The case is the long vacuum housing in which a valve's gate carriage rolls; 400 are needed a year, by a shop without press dies. Measured from its bonnet end, it is 177 mm long: that end stands 2 mm deep in a flange socket 80.4 × 25.4 mm whose two seat-side corners have a 5.2 mm radius, and a flat end plate is welded to the other. A port with a 55 mm spigot is welded into the seat wall, centred at 132 mm. The carriage is 74.8 mm wide over 19.7 mm wheels, with 2 mm chamfers on their outer edges. A separate plate, 76 mm wide, closes the side opposite the seat, and its inner face must lie 20 mm from the seat wall. Outside is atmosphere, inside high vacuum, with bakes at 200 °C.

The brief asks for a straight channel with an accurate height, 20 mm, an accurate width for the carriage, and a weldable, bakeable wall. I laser-cut and fold it from 2.5 mm stainless 304; milling it from solid would turn most of a 2.8 kg block into chips.

The inside radius is 2.5 mm, one thickness, which the chamfered wheels clear when they roll on the closing plate. Outside, that makes the 5 mm corner for the socket. Inside width is 75 mm, leaving the carriage 0.1 mm each side. Atmosphere on that span gives at most 0.75 × 0.1 × 75² / 2.5² = 68 MPa.

Folding alone won't hold the height, nor the width: two bends can put that 0.3 mm out, and the carriage has only 0.2 mm of side play in all, so it could jam. The channel must therefore be folded about 74.6 mm wide inside and its sides milled to 75 mm, which leaves them about 2.3 mm thick instead of the 2.5 mm drawn. The cutter needs a 2.5 mm corner radius and must run right down to the seat wall: folded so, each bend lies 0.2 mm further in, and the wheels would foul what is left of it by 0.1 mm. In the same set-up the open edges are milled 76.1 mm apart to a depth of 2.5 mm, which leaves two ledges 0.55 mm wide for the closing plate, exactly 20 mm from the seat wall. The port hole is 55.2 mm and stays 7.2 mm clear of the bends.

The part in CadQuery (millimetres):

```python
"""Case."""

import cadquery as cq

CASE_L, CASE_W, CASE_H, WALL = 177, 80, 25, 2.5
BEND_R = WALL  # least radius of the brake
CASE_SOCKET = 2
LEDGE = 0.5
FLANGE_T = 10
INNER_W, INNER_H = CASE_W - 2 * WALL, CASE_H - 2 * WALL
MOUTH_W = INNER_W + 2 * LEDGE
CASE_X = FLANGE_T - CASE_SOCKET
PORT_X = 140
SPIGOT_HOLE = 55.2
PLAY = 0.1

channel = (
    cq.Workplane("XY")
    .box(CASE_L, CASE_W, CASE_H, centered=(False, True, True))
    .edges("|X and >Z")
    .fillet(BEND_R + WALL)
)
inside = (
    cq.Workplane("XY", origin=(0, 0, -WALL))
    .box(CASE_L, INNER_W, CASE_H, centered=(False, True, True))
    .edges("|X and >Z")
    .fillet(BEND_R)
)
# ledges, which set the track's height under the seat
mouth = cq.Workplane("XY", origin=(0, 0, -(INNER_H + WALL) / 2)).box(
    CASE_L, MOUTH_W + PLAY, WALL, centered=(False, True, True)
)
port = (
    cq.Workplane("XY", origin=(PORT_X - CASE_X, 0, 0))
    .circle(SPIGOT_HOLE / 2)
    .extrude(CASE_H)
)

case = channel.cut(inside).cut(mouth).cut(port)

result = case
```
